A valve box rides on the side of a tilting gripper, and it needs a back to hold it upright on its shelf. The box is 160 mm wide, 250 high and 100 deep. With its valves it weighs about 2 kg; the valves are 1.4 kg of that, centred between the screws, 180 mm above the shelf. Four M5 screws come through from inside, at ±63 mm from the middle and at heights of 145 and 215 mm above the shelf. They pass 11 mm of valve foot and box wall first, and are 16 mm long. The shelf is steel, 8 mm thick and 160 mm wide. The gripper swings through 90 degrees, so the box ends up hanging from it, lid down. Make it no larger than the box. Thirty a year.

With the gripper swung over, the plate lies level and 2 kg hangs from it: about 20 N. The valves' 1.4 kg sits 180 mm from the shelf and the other 0.6 kg at 125 mm, so the load acts at about 164 mm, or 3.3 N·m. Strength hardly matters; the screws set the thickness. They have 5 mm left after the box, so a 5 mm plate uses all of it and gives M5 one diameter of thread, with no nuts to hold behind.

The plate is S235, 150 x 240 mm, laser cut and tapped. It stays 5 mm inside the box on each side and 10 mm below its top. Its lower edge stands on the shelf, where a weld along the 140 mm between its rounded corners holds it. The weld lies behind the plate, since the box fills the corner in front.

Flat steel needs no fold here, because the shelf is already the second leg of the angle. The same four screws hold both valves and box.

The model, in CadQuery:

```python
"""Box bracket, drawn lying flat: y is its height, and y = 0 is its middle, 120 mm above the shelf."""

import cadquery as cq


def four(x, y):
    return [(-x, -y), (x, -y), (x, y), (-x, y)]


CORNER = 5
VALVE_BOX = (160, 250, 100)
TERMINAL_Y = 55
TERMINAL_HOLES = four(63, 35)
BOX_BRACKET = (150, 240, 5)
size = BOX_BRACKET
holes = [(x, y + TERMINAL_Y + (VALVE_BOX[1] - BOX_BRACKET[1]) / 2) for x, y in TERMINAL_HOLES]
hole = 5

result = (
    cq.Workplane("XY")
    .box(*size, centered=(True, True, False))
    .edges("|Z")
    .fillet(CORNER)
    .faces(">Z")
    .workplane(origin=(0, 0, 0))
    .pushPoints(holes)
    .hole(hole)
)
```
